Design the cover for the upper back of a humanoid's trunk; 20 a year. Heights are from the waist flange and depths from the middle plane, where the chest cover begins.

- Below 172 mm a separate battery door continues the surface.
- A box with the stop button, 52 mm wide and from 264 to 339 mm high with 8 mm corners, stands out to 110 mm behind. It is fixed to the frame and must not touch the cover.
- A 40 mm fan blows at 310 mm height, 44 mm to the left.
- Two frame plates, outer faces 76 mm to each side, have M3 threads 52 mm behind the middle at 196 mm and 50 mm behind at 255 mm. Side panels cover that area afterwards.
- Shoulder joints lie on an axis at 350 mm, the neck on the centre line, and a lifting eye 100 mm to the left on top.

Technicians take the cover off often.

Since the stop button is fixed to the frame, no wires are attached to this cover. It needs only a window round the box: 53 × 76 mm, with a 0.5 mm seam.

The shell is PA12 with a 2.5 mm wall, printed in powder, filled and painted. It runs from 172.5 mm, a seam's width above the door, to the top of the shoulders. Four 3 mm tabs reach forward to the frame's threads and lie under the side panels, so no screw shows.

Over the fan are five slots of 28 × 4 mm, about 540 mm² open. The same five on the other side give the air a second path and keep the back symmetrical. Only 3.5 mm of wall stands between the slots and the window, which is the weak place when the cover is handled. Half-openings for shoulders and neck and a notch for the lifting eye complete the edge.

The model, in CadQuery:

```python
"""Back shell."""

import math
import cadquery as cq

SHOULDER_Z = 350
NECK_Z = 485  # waist flange to the nodding axis
WALL, SEAM = 2.5, 0.5  # printed shells
CLEARANCE = {3: 3.4}
BOSS_FLOOR = 3  # screw bosses of the shells
FAR = 400


def row_at(rows, z):
    """The row at height z, on curves that pass through the given rows without overshoot."""
    rates = [[(v - u) / (b[0] - a[0]) for u, v in zip(a, b)] for a, b in zip(rows, rows[1:])]
    slopes = [rates[0], *([2 * p * q / (p + q) if p * q > 0 else 0 for p, q in zip(a, b)] for a, b in zip(rates, rates[1:])), rates[-1]]
    k = max([0, *(i for i in range(len(rows) - 1) if rows[i][0] <= z)])
    h = rows[k + 1][0] - rows[k][0]
    t = (z - rows[k][0]) / h
    return [(1 + 2 * t) * (1 - t) ** 2 * a + t * (1 - t) ** 2 * h * p + t * t * (3 - 2 * t) * b + t * t * (t - 1) * h * q
            for a, b, p, q in zip(rows[k], rows[k + 1], slopes[k], slopes[k + 1])]


def inset(rows, wall):
    """The rows of the room behind a wall. It stops short of the top and runs past the open bottom."""
    inner = []
    for k, (z, half, front, back, fullness) in enumerate(rows):
        a, b = rows[max(k - 1, 0)], rows[min(k + 1, len(rows) - 1)]
        steep = [min(math.hypot(1, (b[i] - a[i]) / (b[0] - a[0])), 2.2) for i in range(4)]
        inner.append([z, half - wall * steep[1], front + wall * steep[2], back - wall * steep[3], fullness])
    inner[0][0] -= 0.4 * wall
    inner[-1][0] -= wall
    return inner


def rim(row, turn):
    """The point of a row's outline at an angle from its back."""
    z, half, front, back, fullness = row
    u, v = -math.sin(turn), math.cos(turn)
    size = (abs(u) ** fullness + abs(v) ** fullness) ** (1 / fullness)
    return cq.Vector(half * u / size, (front + back) / 2 + (back - front) / 2 * v / size, z)


def spaced(rows, count):
    """Rows at even steps along the body's side."""
    fine = [row_at(rows, rows[0][0] + (rows[-1][0] - rows[0][0]) * k / 600) for k in range(601)]
    run = [0]
    for a, b in zip(fine, fine[1:]):
        run.append(run[-1] + math.hypot(b[0] - a[0], max(abs(v - u) for u, v in zip(a[1:4], b[1:4]))))
    return [fine[min(range(601), key=lambda i: abs(run[i] - run[-1] * k / (count - 1)))] for k in range(count)]


def sculpt(rows, sections=30, points=28):
    """A smooth solid lofted along z through rows (z, half width, front, back, fullness); fullness 2 is an ellipse."""
    wires = []
    for row in spaced(rows, sections):
        ring = [rim(row, math.tau * k / points) for k in range(points)]
        edge = cq.Edge.makeSpline(ring, periodic=True, parameters=list(range(points + 1)))
        wires.append(cq.Wire.assembleEdges([edge]))
    return cq.Workplane(obj=cq.Solid.makeLoft(wires))


CAGE_HALF = 70
CAGE_T = 6
TOP_Z = 382
CAGE_X = CAGE_HALF + CAGE_T
BACK_Y = 72
DOOR_Z = 172
FAN_AT = (44, 310)
POD_HALF = 26
POD_Z = (264, 339)
EYE_BOLT_X = 100
TRUNK_ROWS = [(-26, 86, -76, 92, 3), (20, 102, -85, 104, 3.2), (60, 117, -86, 110, 3.1), (110, 113, -84, 102, 3.1), (160, 109, -86, 98, 3.1),
              (200, 110, -99, 100, 3), (235, 112, -117, 104, 2.95), (275, 116, -126, 108, 2.95), (320, 120, -114, 106, 3),
              (355, 122, -93, 97, 3), (382, 121, -68, 76, 3), (398, 113, -46, 54, 3), (407, 92, -28, 34, 3)]
FLANK_EDGE = [(0, -5), (0, 332), (24, 332), (64, 280), (74, -5)]
BACK_SHELL_SCREWS = [(52, 196), (50, 255)]  # under the flanks
SHOULDER_OPENING, NECK_OPENING = 74, 70

inner = CAGE_X + BOSS_FLOOR

# tabs that hold the shell on the cage
tabs = cq.Workplane("YZ", origin=(CAGE_X, 0, 0))
for y, z in BACK_SHELL_SCREWS:
    tabs = tabs.polyline([(y - 6, z - 7), (y - 6, z + 7), (140, z + 22), (140, z - 22)]).close()
tabs = tabs.extrude(BOSS_FLOOR).mirror("YZ", union=True)

room = sculpt(inset(TRUNK_ROWS, WALL)).cut(tabs)
shell = sculpt(TRUNK_ROWS).cut(room)

# the back half, above the door
shell = shell.intersect(
    cq.Workplane("XY", origin=(0, SEAM / 2, DOOR_Z + SEAM))
    .box(2 * FAR, FAR, NECK_Z - DOOR_Z, centered=(True, False, False))
)

# openings for arms and neck
shoulders = cq.Workplane("YZ").center(0, SHOULDER_Z).circle(SHOULDER_OPENING / 2).extrude(FAR, both=True)
neck = cq.Workplane("XY", origin=(0, 0, TOP_Z)).circle(NECK_OPENING / 2).extrude(NECK_Z - TOP_Z)
shell = shell.cut(shoulders).cut(neck)

# flanks
flanks = (
    cq.Workplane("YZ", origin=(inner + 1, 0, 0))
    .polyline(FLANK_EDGE).close()
    .offset2D(SEAM, "intersection")
    .extrude(FAR)
    .edges("|X").edges(cq.selectors.NearestToPointSelector((FAR / 2, 64, 280)))
    .fillet(100 + SEAM)
    .mirror("YZ", union=True)
)
shell = shell.cut(flanks)

screws = cq.Workplane("YZ").pushPoints(BACK_SHELL_SCREWS).circle(CLEARANCE[3] / 2).extrude(inner, both=True)
shell = shell.cut(screws)

# notch for the lifting eye
notch = (
    cq.Workplane("XY", origin=(EYE_BOLT_X - 16, 0, TOP_Z))
    .box(FAR, 30, NECK_Z - TOP_Z, centered=(False, True, False))
    .edges("|Z").fillet(6)
)
shell = shell.cut(notch)

pod = (
    cq.Workplane("XZ", origin=(0, BACK_Y, sum(POD_Z) / 2))
    .rect(2 * (POD_HALF + SEAM), POD_Z[1] - POD_Z[0] + 2 * SEAM)
    .extrude(-FAR)
    .edges("|Y").fillet(8 + SEAM)
)
shell = shell.cut(pod)

# vents
vents = (
    cq.Workplane("XZ", origin=(0, BACK_Y, FAN_AT[1]))
    .rarray(2 * FAN_AT[0], 8, 2, 5)
    .slot2D(28, 4)
    .extrude(-FAR)
)
shell = shell.cut(vents)

result = shell
```
